A grain robot of 22 kg stands on four rotating screws that float it, drive it and spread the grain; this is the left-hand kind, and 600 are needed a year. It rides on a 14 mm shaft by a bushing pressed into each end. The bushing's flange, 36 across and 4 thick, lies 4 below the end face; behind it come two lugs, 4.8 wide, out to radius 17.7 and 10 long, and then a 32 mm seat, ending 33 below the face. A cap on either end is held by two M3 screws at radius 21.5, with ears of radius 3.4 sunk by 4. The screw is 300 long, and the hull leaves a radius of 115 about the shaft, narrowing to 80 over the innermost 20 mm. It turns at 333 rpm and should move the robot at 1.5 m/s or more with up to 30% slip. A jam brings 27 N m.

At 333 rpm and 30% slip, 1.5 m/s needs a lead of 1.5 / (5.55 x 0.7) = 0.386 m, so I take 400 mm. Two left-hand blades then wind through 270 degrees each over the length. Such blades can't leave a two-part mould, so the screw is investment-cast in A356, which also keeps it light.

The blades are 200 across, 15 inside the room. Each is 7.6 thick at the root and 5.6 at the rim, measured across the axis; square to the blade the rim is 3 mm, which still casts well. A 40 mm radius blends each root into the 40 mm hub. The blades' end corners are rounded at 42, which clears the narrower room at the inner end.

The hub is hollow, with a 31 mm core. Both ends are bored to 32 for the bushings, under a recess for the flange. The lug grooves and the cap's screws lie in line with the blades, where the root gives them metal; beside them the recess leaves only 1.8 mm of wall.

The part in CadQuery (millimetres):

```python
"""Left auger."""

import math
import cadquery as cq

SCREW_R = 100
SCREW_L = 300
LEAD = 400
HUB_R, BLADE_CORNER, ROOT_BLEND = 20, 42, 40
BLADE_ROOT, BLADE_RIM = 7.6, 5.6  # across the section; the rim is 3 thick square to the blade
BLADE_START = -45
HUB_BORE = 32
HUB_CORE = 31
HUB_RECESS_D = 36.4
HUB_RECESS = 8
SEAT_END = 35
LUG_W = 5
LUG_R = 18
LUG_L = 10
CAP_EAR_R = 3.4
CAP_SCREW_R = 21.5
EAR_SUNK = 4
TAP_DRILL = {3: 2.5, 4: 3.3, 5: 4.2}
CAP_THREAD = (7.5, 9.5)


def tan(degrees):
    return math.tan(math.radians(degrees))


def polar(radius, degrees):
    return radius * math.cos(math.radians(degrees)), radius * math.sin(math.radians(degrees))


def profile(*points):
    """A half section (radius, height), to be revolved about z."""
    return cq.Workplane("XZ").polyline(points).close()


def tapped_hole(size, thread, depth):
    """The room of a blind metric thread and its drill, from z = 0 upward."""
    core = TAP_DRILL[size] / 2
    return profile(
        (0, 0), (size / 2, 0), (size / 2, thread), (core, thread), (core, depth), (0, depth + core * tan(20))
    ).revolve(360, (0, 0), (0, 1))


def blade_stations():
    """(height, radius) of the blade's rim: straight in the middle, with a round corner at each end."""
    steps = (12, 26, 40, 53, 66, 78, 90)
    first = polar(BLADE_CORNER, steps[0])[0]
    corner = [
        (BLADE_CORNER * (1 - polar(BLADE_CORNER, a)[0] / first), SCREW_R - BLADE_CORNER + polar(BLADE_CORNER, a)[1])
        for a in steps
    ]
    middle = [(BLADE_CORNER + (SCREW_L - 2 * BLADE_CORNER) * k / 20, SCREW_R) for k in range(1, 20)]
    return [*corner, *middle, *((SCREW_L - z, r) for z, r in corner[::-1])]


def blade_angle(z):
    return BLADE_START + 360 * z / LEAD


def blade_plane(z, way=1):
    """A frame on the axis: x along the blades, z up or down the screw."""
    return cq.Plane(origin=(0, 0, z), xDir=(*polar(1, blade_angle(z)), 0), normal=(0, 0, way))


def blade_section(z, radius):
    """The hub with its two blades, across the axis."""
    blend_y = BLADE_ROOT / 2 + ROOT_BLEND
    blend = cq.Vector(math.sqrt((HUB_R + ROOT_BLEND) ** 2 - blend_y**2), blend_y, 0)
    hub = blend.normalized() * HUB_R
    root = cq.Vector(blend.x, BLADE_ROOT / 2, 0)
    hollow = blend + ((hub + root) * 0.5 - blend).normalized() * ROOT_BLEND
    rim_x, rim_y = radius - BLADE_RIM / 2, BLADE_RIM / 2

    section = cq.Workplane(blade_plane(z)).moveTo(hub.x, -hub.y)
    for s in (1, -1):
        section = (
            section.threePointArc((s * hollow.x, -s * hollow.y), (s * root.x, -s * root.y))
            .lineTo(s * rim_x, -s * rim_y)
            .threePointArc((s * radius, 0), (s * rim_x, s * rim_y))
            .lineTo(s * root.x, s * root.y)
            .threePointArc((s * hollow.x, s * hollow.y), (s * hub.x, s * hub.y))
            .threePointArc((0, s * HUB_R), (-s * hub.x, s * hub.y))
        )
    return section.close().val()


def screw_body():
    return cq.Workplane(obj=cq.Solid.makeLoft([blade_section(z, radius) for z, radius in blade_stations()]))


def hub_core():
    """The room in one half of the hub: recess, bushing seat with its lug grooves, and pockets for the cap's ears."""
    recess, seat = HUB_RECESS_D / 2, HUB_BORE / 2
    ear_d = 2 * CAP_EAR_R + 0.4
    room = profile(
        (0, 0),
        (recess, 0),
        (recess, HUB_RECESS),
        (seat, HUB_RECESS),
        (seat, SEAT_END),
        (HUB_CORE / 2, SEAT_END),
        (HUB_CORE / 2, SCREW_L / 2),
        (0, SCREW_L / 2),
    ).revolve(360, (0, 0), (0, 1))
    lugs = cq.Workplane("XY").box(2 * LUG_R, LUG_W + 0.1, HUB_RECESS + LUG_L + 1, centered=(True, True, False))
    ears = cq.Workplane("XY").slot2D(2 * CAP_SCREW_R + ear_d, ear_d).extrude(EAR_SUNK)
    return room.union(lugs).union(ears)


def make_right_auger():
    room = hub_core()
    for x in (-CAP_SCREW_R, CAP_SCREW_R):
        room = room.union(tapped_hole(3, *CAP_THREAD).translate((x, 0, EAR_SUNK)))
    screw = screw_body()
    for z, way in ((0, 1), (SCREW_L, -1)):
        screw = screw.cut(cq.Workplane(obj=room.val().moved(cq.Location(blade_plane(z, way)))))
    return screw


result = make_right_auger().mirror("XZ")
```
